A linear actuator lifts a mower's deck and pushes back against a bracket on the frame's rail; this is the bracket's base. The rail's top is 40 mm wide over its rounded edges. Measured rearward from the actuator's pin, it has 9 mm holes for M8 bolts at 3 and 28 mm on its centre line. Two 3 mm upright plates stand on the base, 34 mm apart over their outer faces and reaching from 12 mm ahead of the pin to 42 mm behind it. The pin is 47 mm above the rail, and the thrust is 2,000 N at most, rearward. At assembly the bracket must shift 4 mm either way along the rail, to set the deck's top position. 1,200 a year, for outdoor use.

The base is a flat 40 × 54 mm plate, laser cut from 3 mm S235, tumbled, then welded to its uprights and powder coated. It covers the rail's width and the uprights' full length.

Two slots, 9 mm wide and 17 mm long, lie over the rail's holes and give the 4 mm each way. About 8 mm of metal stays between them and at least 5.5 mm at the ends.

The slots run along the thrust, so friction has to hold it. Two M8 bolts at about 15 kN each, with a friction of 0.15, resist 4.5 kN against 2,000 N.

The thrust also tips the bracket rearward with 2,000 N × 47 mm = 94 N m. Turning about the rear edge, the front bolt is 35 to 43 mm away, depending on the setting, and takes at most about 2.5 kN, well under its preload.

The part in CadQuery (millimetres):

```python
"""Actuator foot."""

import cadquery as cq

HOLE = {3: 3.4, 4: 4.5, 5: 5.5, 6: 6.6, 8: 9, 10: 11, 12: 13, 20: 21}  # clearance holes
RAIL_W = 40
BRACKET_T = 3
BRACKET_Y = (-12, 42)
BRACKET_BOLTS, BRACKET_SLOT = (3, 28), 8  # the slots take up 4 either way: set them with the actuators run out and the deck 5 under the gear cases

foot = (
    cq.Workplane("XY")
    .box(RAIL_W, BRACKET_Y[1] - BRACKET_Y[0], BRACKET_T, centered=(True, True, False))
    .edges("|Z")
    .fillet(2)
    .translate((0, sum(BRACKET_Y) / 2, 0))
)
slots = (
    cq.Workplane("XY")
    .pushPoints([(0, y) for y in BRACKET_BOLTS])
    .slot2D(BRACKET_SLOT + HOLE[8], HOLE[8], 90)
    .extrude(BRACKET_T)
)

result = foot.cut(slots)
```
